Please design the jacket half for the bypass resistor of a circuit breaker pole. Two identical pieces, one left and one right, enclose a bare wire winding that takes 2.6 kJ in 30 ms. The case around it is polyamide, so the jacket must soak up heat and keep the wire off the plastic.

Positions are from the winding's centre and the lower end of its 24 mm high former, seen from the front. The winding is 7.3 mm wide and 28.1 mm deep, with round ends. One 1.4 mm lead goes straight down out of the winding. The other leaves forward, 2.95 mm left and 22.6 mm up.

A copper strap, joined to the upper lead, lies flat against the left half's front, 15.4 mm ahead of centre. Up to 325 V stands between it and the lowest turns. Case ribs leave 10.1 mm across and 24.4 mm in height; the back wall is 16.5 mm behind centre.

We need 360,000 pieces a year.

The piece has to touch a wire that flashes to several hundred degrees, insulate it, and store its heat. Steatite does all three. Each half weighs about 3.4 g, so the pair takes up roughly 6 J per kelvin (6.8 g × 0.9 J/gK).

It is dry-pressed and fired. The jacket is split on the winding's middle plane, so each half is an open trough, 5 mm thick, that leaves the die without an undercut. The trough clears the winding by 0.1 mm at the sides and front, and by 0.6 mm at the back. In length, 0.1 mm at each end would be too little: fired steatite holds about ±1%, so a 28.3 mm trough could come out at 28.0 mm, and the 28.1 mm winding would then keep the halves from closing. Trough and jacket are therefore both 0.5 mm longer at the back, 28.8 mm and 31.3 mm in all. The trough is then never under 28.5 mm, and the jacket, at most 31.6 mm deep, still ends 0.3 mm short of the back wall. The walls are 1.25 mm at their thinnest, and the front one keeps the strap from shorting the lower turns.

Both ends are open, which lets the lower lead out. A notch 2.4 mm high at one front corner passes the upper lead with 0.3 mm below it. Turned end for end, the same piece makes the right half. Its notch then lies at the lower right, clear of the strap, and one die serves both.

The model, in FreeCAD:

```python
"""Resistor shell. Two are cemented round the winding. They take up the heat of a short circuit, and keep the hot wire from the case.

Drawn as the left half, with its front toward -Y. Z = 0 is at mid-height, 12 mm above the former's lower end.
"""

import FreeCAD as App
import Part
from FreeCAD import Vector

PLAY = 0.1
RESISTOR_WIRE = 1.4
FORMER_T = 4.4
FORMER_FLAT = 20.8
FORMER_Z = (68.4, 92.4)
JACKET = (10, 30.8)
BACK_PLAY = 0.5  # lengthens trough and jacket at the back, as fired steatite holds only about 1%
RESISTOR_R = (FORMER_T + RESISTOR_WIRE + PLAY) / 2


def box(x0, x1, y0, y1, z0, z1):
    return Part.makeBox(x1 - x0, y1 - y0, z1 - z0, Vector(x0, y0, z0))


def slot(length, r, z0, z1):
    """A slot along y, with length between the centres of its round ends."""
    y = length / 2
    edges = [
        Part.LineSegment(Vector(r, -y, z0), Vector(r, y, z0)).toShape(),
        Part.Arc(Vector(r, y, z0), Vector(0, y + r, z0), Vector(-r, y, z0)).toShape(),
        Part.LineSegment(Vector(-r, y, z0), Vector(-r, -y, z0)).toShape(),
        Part.Arc(Vector(-r, -y, z0), Vector(0, -y - r, z0), Vector(r, -y, z0)).toShape(),
    ]
    return Part.Face(Part.Wire(edges)).extrude(Vector(0, 0, z1 - z0))


half = (FORMER_Z[1] - FORMER_Z[0]) / 2
shell = box(-JACKET[0] / 2, 0, -JACKET[1] / 2, JACKET[1] / 2 + BACK_PLAY, -half, half)
# upright edges on the outside
corners = [
    e for e in shell.Edges
    if abs(e.CenterOfMass.x + JACKET[0] / 2) < 0.01 and abs(e.CenterOfMass.z) < 0.01
]
shell = shell.makeFillet(0.6, corners)
trough = slot(FORMER_FLAT + BACK_PLAY, RESISTOR_R + PLAY + RESISTOR_WIRE / 2, -half - 1, half + 1)
trough.translate(Vector(0, BACK_PLAY / 2, 0))
shell = shell.cut(trough)
# way out for the upper lead
shell = shell.cut(box(-JACKET[0], 1 - RESISTOR_R, -JACKET[1], 1 - FORMER_FLAT / 2, half - 2.4, half + 1))

result = shell.removeSplitter()
Part.show(result)
```
